A drone's folding arm is clamped by a hand lever with a roller that pulls on a hook. The roller's pin must let a fitter shift the roller by up to 0.5 mm either way along the pull, to take up the fits of the parts and later wear, and then lock it there.

The lever has two cheeks, each 6.2 mm thick, 15.6 mm apart. One has a 10 mm bore and the other a 6 mm bore on the same axis, both H7. With the lever shut, that axis lies 0.5 mm farther from the arm than the middle of the roller's range. The roller sits between them: 12 mm outside, 8 mm bore, 15.2 mm long. It must turn freely.

The pull is 1.5 kN when shut and 2.2 kN as the lever passes dead centre. The latch lives outdoors in fertiliser dust. Setting is done with ordinary hand tools from the sides of the lever. Eight per aircraft, 800 a year.

Turning an eccentric gives a stepless shift. The middle of the pin is 7.96 mm across and stands 0.5 mm off the axis of its two ends. From mid setting, a quarter turn either way moves the roller the full 0.5 mm.

The ends fit the cheeks: a head of 9.97 mm and a stem of 5.97 mm. The eccentric reaches 4.5 mm from the axis, so it passes through the 10 mm bore and the pin goes in from one side. Its shoulder then meets the far cheek, and a washer and lock nut on an M5 thread draw it tight. The thread's relief ends inside the cheek, so the nut clamps fully.

The head stands 1 mm proud, with a 2 mm screwdriver slot. The slot lies along the throw, but looks the same after half a turn, so it does not show to which side the throw points. At mid setting the throw must point toward the arm. Locked the other way round, the roller sits 1 mm too far out, and loses about half of the 1.9 mm by which it rests past dead centre. So a dot drilled in the head, 1 mm across and 0.3 mm deep, marks the slot's end on the throw's side: it lies 3.5 mm from the axis along the slot and 2 mm to the side of the slot's middle line. The fitter starts with that end of the slot toward the arm, and turns it by no more than a quarter turn either way.

The ends are sliding fits, so the cheeks' thickness counts in the span. At 2.2 kN the bending moment is 2200 × (15.6 + 2 × 6.2) / 8 = 7700 N mm, and the stress in the 7.96 mm middle is about 155 MPa. Hardened and tempered 420 bar carries that. It stands damp air, but chlorides in fertiliser dust pit it, so the pin is oiled when it is fitted, and the latch is rinsed and oiled again after dusty work. It is turned, with the middle cut in jaws bored off centre.

The model, in build123d:

```python
"""Eccentric pin. Head and stem turn in the lever's cheeks, and the roller runs on the eccentric between them. The nut draws its shoulder against one cheek; the slot lies along the throw, and a dot marks the throw's side."""

from build123d import *

RELIEF = {4: (2.9, 1.4), 5: (3.7, 1.6)}  # diameter and width of a thread's relief, DIN 76 B
PIN_PLAY = 0.04
LUG_HALF = 7
ROLLER_BORE = 8
THROW, ECCENTRIC_HEAD_D, ECCENTRIC_STEM_D, ECCENTRIC_M, ECCENTRIC_PLAY, ECCENTRIC_PROUD = 0.5, 10, 6, 5, 0.03, 1
ECCENTRIC_CHAMFER, ECCENTRIC_WASHER_T = 0.3, 1
DRIVER_SLOT, DRIVER_DEPTH = 2, 1.5  # for a screwdriver
DOT_D, DOT_DEPTH, DOT_X, DOT_Y = 1, 0.3, 3.5, 2  # beside the slot's end on the throw's side
LEVER_W = 28
LEVER_GAP = 0.8
LEVER_SLOT = 2 * (LUG_HALF + LEVER_GAP)
UP = (Align.CENTER, Align.CENTER, Align.MIN)
CUT = Mode.SUBTRACT


def rod(d, start, end, mode=Mode.ADD):
    """A round boss, or with CUT a hole, from point to point."""
    way = Vector(end) - Vector(start)
    with Locations(Plane(start, z_dir=way)):
        Cylinder(d / 2, way.length, align=UP, mode=mode)


def block(x0, x1, y0, y1, z0, z1, mode=Mode.ADD):
    with Locations(((x0 + x1) / 2, (y0 + y1) / 2, (z0 + z1) / 2)):
        Box(abs(x1 - x0), abs(y1 - y0), abs(z1 - z0), mode=mode)


def outline(corners, plane=Plane.XY):
    """A face through corners (x, y) or (x, y, radius)."""
    points = [c[:2] for c in corners]
    if sum(a[0] * b[1] - a[1] * b[0] for a, b in zip(points, points[1:] + points[:1])) < 0:
        points.reverse()
    face = Face(Wire.make_polygon(points))
    for x, y, r in (c for c in corners if len(c) > 2):
        face = face.fillet_2d(r, [face.vertices().sort_by_distance((x, y, 0))[0]])
    return plane * face


def turned(profile):
    """Revolves a profile of (radius, z) about the z axis."""
    revolve(outline(profile, Plane.XZ), Axis.Z)


def threaded_end(m, shoulder, tip):
    """The profile of a turned thread, from its chamfered tip up through the relief to its shoulder."""
    neck, width = RELIEF[m]
    return [(neck / 2, tip), (m / 2, tip + (m - neck) / 2), (m / 2, shoulder - width), (neck / 2, shoulder - width), (neck / 2, shoulder)]


def driver_slot(d, top):
    block(-d, d, -DRIVER_SLOT / 2, DRIVER_SLOT / 2, top - DRIVER_DEPTH, top, CUT)


LEVER_CHEEK = (LEVER_W - LEVER_SLOT) / 2
ECCENTRIC_D, ECCENTRIC_TOP = ROLLER_BORE - PIN_PLAY, LEVER_SLOT + LEVER_CHEEK + ECCENTRIC_PROUD
ECCENTRIC_STEP, ECCENTRIC_TIP = RELIEF[ECCENTRIC_M][1] + 0.2 - LEVER_CHEEK, -LEVER_CHEEK - ECCENTRIC_WASHER_T - 7
_head, _stem = ((d - ECCENTRIC_PLAY) / 2 for d in (ECCENTRIC_HEAD_D, ECCENTRIC_STEM_D))
ECCENTRIC_STEM = [(ECCENTRIC_M / 2, ECCENTRIC_STEP), (_stem, ECCENTRIC_STEP + _stem - ECCENTRIC_M / 2), (_stem, 0)]
ECCENTRIC_HEAD = [(_head - ECCENTRIC_CHAMFER, LEVER_SLOT), (_head, LEVER_SLOT + ECCENTRIC_CHAMFER), (_head, ECCENTRIC_TOP)]

with BuildPart() as pin:
    rod(ECCENTRIC_D, (THROW, 0, 0), (THROW, 0, LEVER_SLOT))
    chamfer(pin.edges().group_by(Axis.Z)[0], ECCENTRIC_CHAMFER)
    turned([(0, ECCENTRIC_TIP), *threaded_end(ECCENTRIC_M, ECCENTRIC_STEP, ECCENTRIC_TIP), *ECCENTRIC_STEM, (0, 0)])
    turned([(0, LEVER_SLOT), *ECCENTRIC_HEAD, (0, ECCENTRIC_TOP)])
    driver_slot(ECCENTRIC_HEAD_D, ECCENTRIC_TOP)
    rod(DOT_D, (DOT_X, DOT_Y, ECCENTRIC_TOP - DOT_DEPTH), (DOT_X, DOT_Y, ECCENTRIC_TOP), CUT)

result = pin.part
```
